Design the beam that carries the right rear caster of a small indoor robot and holds one bracket of its bumper ring. Sixty are needed a year.

Take x aft from the wheel axle, y to the right from the centreline and z from the floor. The beam hangs under a stainless steel base plate whose underside is at z = 133, with its edges at x = 138 and y = 87. The caster has an M10 stem, 20 mm long, at x = 124, y = 62; its mounting face is at z = 90, and a 5 mm spacer lies on it. The bracket sits against a vertical face at y = 87, with M4 screws at x = 115 and 127, z = 108.

One caster may carry 430 N, with its wheel 26 mm off the stem. A motor lead 6 mm thick rises at x = 40, y = 58. The battery keel's side is at y = 37.

One piece has to offer a level face for the caster and an upright face for the bracket. A square tube gives both. I saw it from 38 x 38 x 2 mm stainless 304, which welds to the base plate. Its height fills the space from z = 133 down to the caster's spacer at 95.

The tube runs from x = 48 to 138, flush with the plate's rear edge and 5 mm behind the motor lead. The closed section resists the caster's offset load, 430 N x 26 mm = 11 N m.

The 10.5 mm stem hole goes through the bottom wall only, 6 mm inboard of the tube's middle. A 19 mm wide nut inside then lies 1.5 mm from the inner side wall, which keeps it from turning. Two 5.4 mm holes in the outer wall take self-clinching M4 nuts, since no spanner reaches inside there.

The part in FreeCAD (millimetres):

```python
"""Right caster beam.

x counts from the wheel axle; y and z count from the tube's middle, which lies at y = 68, z = 114 in the robot.
"""

import FreeCAD as App
import Part
from FreeCAD import Vector

TUBE_WALL, TUBE_R = 2, 4
CASTER_X = 124
CASTER_Y = 62
BASE_X1 = 138
BASE_W = 174
BASE_Z = 133
BEAM, BEAM_X0 = 38, 48
BEAM_Y, BEAM_Z = (BASE_W - BEAM) / 2, BASE_Z - BEAM
BRACKET_X = 121
BRACKET_PITCH = 12
BRACKET_SCREW_Z = 108
STEM_HOLE = 10.5
CLINCH_HOLE = 5.4
SIDES = (-1, 1)


def bore(shape, points, into, d, depth):
    """Round holes that start at the points and run the way 'into'."""
    return shape.cut([Part.makeCylinder(d / 2, depth, p, into) for p in points])


def rounded_bar(x, length, w, h, r):
    bar = Part.makeBox(length, w, h, Vector(x, -w / 2, -h / 2))
    return bar.makeFillet(r, [e for e in bar.Edges if e.BoundBox.XLength > length / 2])


def tube(x, length, w, h):
    outer = rounded_bar(x, length, w, h, TUBE_R)
    inner = rounded_bar(x, length, w - 2 * TUBE_WALL, h - 2 * TUBE_WALL, TUBE_R - TUBE_WALL)
    return outer.cut(inner)


def beam_holes(side):
    """Start, way in and diameter."""
    return [(Vector(CASTER_X, side * (CASTER_Y - BEAM_Y), -BEAM / 2), Vector(0, 0, 1), STEM_HOLE),
            *[(Vector(BRACKET_X + s * BRACKET_PITCH / 2, side * BEAM / 2, BRACKET_SCREW_Z - BEAM_Z - BEAM / 2), Vector(0, -side, 0), CLINCH_HOLE) for s in SIDES]]


side = 1

beam = tube(BEAM_X0, BASE_X1 - BEAM_X0, BEAM, BEAM)
for at, into, d in beam_holes(side):
    beam = bore(beam, [at], into, d, TUBE_WALL + 1)

result = beam
Part.show(result)
```
